- Job: carry four bare copper hoops over the coil ends of a motor winding and keep them apart.
- Datum: z = 0 on the twelve plastic cheeks it rests on, z away from the winding. The cheeks end at radius 53.5; gaps between them, 4.9 mm at the narrowest, lie at 15° and every 30°.
- Hoops of 1.4 mm wire at radii 40, 44, 48 and 52. Over each coil end the hoop's wire rises out of its circle in an upright eye, which takes that end.
- Coil ends of 0.63 mm wire come up from below: at radius 40 at 15° and every 60°; at 44 at 45° and 225°; at 48 at 105° and 285°; at 52 at 165° and 345°.
- A 66.6 mm rotor passes through the middle at assembly. Sensor leads pass out under the ring at 75° and 195°, their tops 3 mm below the datum, and rise outside it, from radius 57.
- 560 V supply; 132 °C in service, 155 °C at trip; impregnating resin.
- Yearly need: 4,000.

The ring insulates bare conductors at up to 155 °C, so I mould it in PPS-GF40, which also stands the resin bath.

The plate is 1.6 mm thick, with walls 2.2 mm high on it. They form four channels 1.8 mm wide, one for each hoop. The 1.4 mm wire lies 0.8 mm below the wall tops, and 2.2 mm of plastic stands between neighbours. Channel walls lean slightly to leave the mould.

Each coil end gets a 1.6 mm hole in the floor of its own channel, twelve in all, so with the ring at its right angle a wire can only come up at the right hoop.

A skirt reaches 2.5 mm down outside the cheeks and centres the ring; it may go no deeper than 3 mm, where the sensor leads pass under it. One key, 4.4 mm wide, drops into the gap at 15° and holds the angle; without it the holes could miss their wires. But the key fits any of the twelve gaps, and one or two gaps off, coil ends would come up at the wrong hoops. So the assembly fixture must take the stator stack by the tab on its rim, at 22.5°, and hold the ring with its key at 15°. The outside is 110.6 mm, short of where the sensor leads rise, and the 75.6 mm bore lets the rotor through.

The model, in FreeCAD:

```python
"""Lead ring. Lies on the insulators' outer cheeks and keeps the four hoops apart; a coil end rises through a hole under each eye."""

import math
import FreeCAD as App
import Part
from FreeCAD import Vector

CORE_DRAFT = 3
SLOTS = 12
TOOTH_ANGLES = [k * 360 / SLOTS for k in range(SLOTS)]
HALF_SLOT = 180 / SLOTS
OUTER_CHEEK_R = 53.5
LEAD_RING_D = 110.6
LEAD_RING_T, LEAD_RING_WALL, CHANNEL_W = 1.6, 2.2, 1.8
RING_KEY_W, RING_KEY_R, RING_SKIRT, COIL_END_HOLE = 4.4, 51.5, 2.5, 1.6
HOOP_R = {"star": 40, "U": 44, "V": 48, "W": 52}
COIL_ENDS = {"star": (0, 2, 4, 6, 8, 10), "U": (1, 7), "V": (3, 9), "W": (5, 11)}  # the teeth whose coils end on each hoop, over the next slot


def polar(r, angle):
    return r * math.cos(math.radians(angle)), r * math.sin(math.radians(angle))


def half_section(corners):
    """A face to revolve about z, from corners (r, z)."""
    points = [Vector(r, 0, z) for r, z in corners]
    return Part.Face(Part.makePolygon(points + points[:1]))


def key_outline(inset, z):
    """The key's rounded rectangle at height z, drawn in by inset."""
    x0, x1 = RING_KEY_R + inset, OUTER_CHEEK_R + 0.7 - inset
    y, r = RING_KEY_W / 2 - inset, 0.5 - inset
    m = r * (1 - math.sqrt(0.5))  # from a corner's sides to the middle of its arc

    def line(a, b):
        return Part.LineSegment(Vector(*a, z), Vector(*b, z)).toShape()

    def arc(a, b, c):
        return Part.Arc(Vector(*a, z), Vector(*b, z), Vector(*c, z)).toShape()

    return Part.Wire([
        line((x0 + r, -y), (x1 - r, -y)),
        arc((x1 - r, -y), (x1 - m, -y + m), (x1, -y + r)),
        line((x1, -y + r), (x1, y - r)),
        arc((x1, y - r), (x1 - m, y - m), (x1 - r, y)),
        line((x1 - r, y), (x0 + r, y)),
        arc((x0 + r, y), (x0 + m, y - m), (x0, y - r)),
        line((x0, y - r), (x0, -y + r)),
        arc((x0, -y + r), (x0 + m, -y + m), (x0 + r, -y)),
    ])


inner, outer, top, skirt = HOOP_R["star"] - 2.2, LEAD_RING_D / 2, LEAD_RING_T + LEAD_RING_WALL, RING_SKIRT
channels = [p for r in sorted(HOOP_R.values(), reverse=True) for p in
            ((r + CHANNEL_W / 2 + 0.04, top), (r + CHANNEL_W / 2, LEAD_RING_T), (r - CHANNEL_W / 2, LEAD_RING_T), (r - CHANNEL_W / 2 - 0.04, top))]
last = HOOP_R["W"] + 2.1
ring = half_section([(inner, 0), (OUTER_CHEEK_R, 0), (OUTER_CHEEK_R + 0.1, 0.5 - skirt), (OUTER_CHEEK_R + 0.5, -skirt), (outer - 0.05, -skirt), (outer, 0), (outer - 0.05, LEAD_RING_T),
                     (last + 0.04, LEAD_RING_T), (last, top), *channels, (inner + 0.07, top)]).revolve(Vector(0, 0, 0), Vector(0, 0, 1), 360)

# A key drops between two cheeks
key_depth = skirt - 0.5
key = Part.makeLoft([key_outline(0, 0), key_outline(key_depth * math.tan(math.radians(CORE_DRAFT)), -key_depth)], True, True)
key.rotate(Vector(0, 0, 0), Vector(0, 0, 1), HALF_SLOT)
ring = ring.fuse(key).removeSplitter()

holes = [Part.makeCylinder(COIL_END_HOLE / 2, LEAD_RING_T + 2, Vector(*polar(HOOP_R[hoop], TOOTH_ANGLES[k] + HALF_SLOT), -1))
         for hoop, teeth in COIL_ENDS.items() for k in teeth]
ring = ring.cut(holes)

result = ring
Part.show(result)
```
